The compressor's controller needs a front skin that covers the gaps round its display and lamps. Fingers and workshop dust reach it all day, at 5 to 40 °C.

It lies in a recess of the bezel, 0.4 mm deep, with a flat floor of 155.7 x 91.2 mm. From the recess's centre, x right and y up:

- Display frame: 94 x 49 mm at (0, 8.5), flush with the floor, with a gap of 0.25 mm all round. Its glass, 69 x 35 mm, must stay visible.
- Lamps: three of 3 mm, flush, in 3.4 mm holes at x = -59, y = -9.5, 3 and 15.5.
- Keys: 12.9 x 11.9 mm, five at y = -33, 20.5 mm apart about x = 0, and two at x = 65, y = 19 and -3. They stand 1.6 mm above the floor and travel 1 mm. They must not rub, or sink below the skin. Behind the bezel's wall each key has a collar of 15 x 14 mm, which shuts the gap round it.

We need 400 a year.

The skin has to close some gaps and stay clear of others, so each window is sized from what stands in it. It is self-adhesive PET film, cut by laser, which needs no die for 400 a year.

- **Thickness 0.3 mm.** The film lies 0.1 mm below the recess's rim, so no edge stands up to be picked at. A key pressed home is still 0.6 mm above the floor, and so 0.3 mm above the film.
- **Outline 154.5 x 90 mm.** This leaves 0.6 mm to the edge of the flat floor on every side.
- **Display window 92 x 47 mm.** It laps 1 mm over the frame, covers the 0.25 mm gap and leaves the glass free.
- **Lamp holes 2.4 mm.** They lap 0.3 mm over each lamp and hide its hole.
- **Key windows 14.2 x 13.2 mm.** The keys pass with 0.6 mm to spare, so a film stuck on slightly askew does not rub.

The part in OpenSCAD (millimetres):

```openscad
// Face film. It is stuck on the bezel and laps over the display and the lamps; the keys pass clear through it, and their collars shut the gaps from behind.

$fn = 96;

DISPLAY_W = 94;
DISPLAY_H = 49;
DISPLAY_Y = 8.5;
KEY_W = 13;
KEY_H = 12;
MENU_KEYS = [for (k = [-2:2]) [20.5 * k, -33]];
RUN_KEYS = [[65, 19], [65, -3]];
FACE_W = 154.5;
FACE_H = 90;
FACE_T = 0.3;
FACE_LAP = 1;
WINDOW_GAP = 0.3;
LAMPS = [for (k = [-1:1]) [-59, 3 + 12.5 * k]];
LAMP_WINDOW = 2.4;

// Rounded rectangles, one at each point.
module pad(w, h, r, at = [[0, 0]]) {
    for (p = at)
        translate(p)
            offset(r = r)
                square([w - 2 * r, h - 2 * r], center = true);
}

linear_extrude(FACE_T)
    difference() {
        pad(FACE_W, FACE_H, 2);
        pad(DISPLAY_W - 2 * FACE_LAP, DISPLAY_H - 2 * FACE_LAP, 1, [[0, DISPLAY_Y]]);
        pad(KEY_W + 4 * WINDOW_GAP, KEY_H + 4 * WINDOW_GAP, 2 + 2 * WINDOW_GAP, concat(MENU_KEYS, RUN_KEYS));
        for (p = LAMPS)
            translate(p)
                circle(d = LAMP_WINDOW);
    }
```
